- Centres a fork's adapter plate on a robot's tool flange, so that forks can be changed without a new calibration of the middle.
- Datum: the face where flange and plate meet.
- Flange side: a bore of 100 H7, 17 mm deep. On its floor stand twelve screw heads, 13 mm across and 8 mm high, on a circle of 80 mm.
- Plate side: a bore of 100 mm, 6 mm deep, with an 84 mm opening behind it.
- Six M12 screws clamp the plate, and a pin sets its angle. They carry the load, so the ring only locates.
- It must not work loose or wander while the arm swings, and must come out by hand when another tool is fitted.
- Hose water and dust.
- 600 a year.

Both parts have a bore, so a loose ring joins them. It is turned from C45 tube, and the plate stays flat, with no spigot to mill from thicker stock.

Its outside is 99.92 mm, which leaves 0.08 mm in a 100 mm bore: a slide fit for the hand. The pin that sets the angle needn't fight a tighter one.

The ring is 22.8 mm long, and the two bores together are 23 mm deep. It stands on the flange's floor and reaches 5.8 mm into the plate. With 0.2 mm to spare it can't wander, and it never holds the clamped faces apart.

The screw heads reach out to a radius of 46.5 mm. A 94 mm bore clears them by 0.5 mm and leaves a wall of 3 mm, enough for a ring that carries no load. Chamfers of 0.8 mm on both outer edges lead it in. The steel is bare, so it needs grease against rust.

The model, in CadQuery:

```python
"""Centring ring."""

import cadquery as cq

PLAY = 0.04  # off the ring's radius
DISC_CENTRING = 100
DISC_RECESS = 17
CENTRING_R = DISC_CENTRING / 2 - PLAY
CENTRING_RING = [
    (47, -DISC_RECESS),
    (CENTRING_R - 0.8, -DISC_RECESS),
    (CENTRING_R, 0.8 - DISC_RECESS),
    (CENTRING_R, 5),
    (CENTRING_R - 0.8, 5.8),
    (47, 5.8),
]

result = (
    cq.Workplane("XZ")
    .polyline(CENTRING_RING)
    .close()
    .revolve(360, (0, 0, 0), (0, 1, 0))
)
```
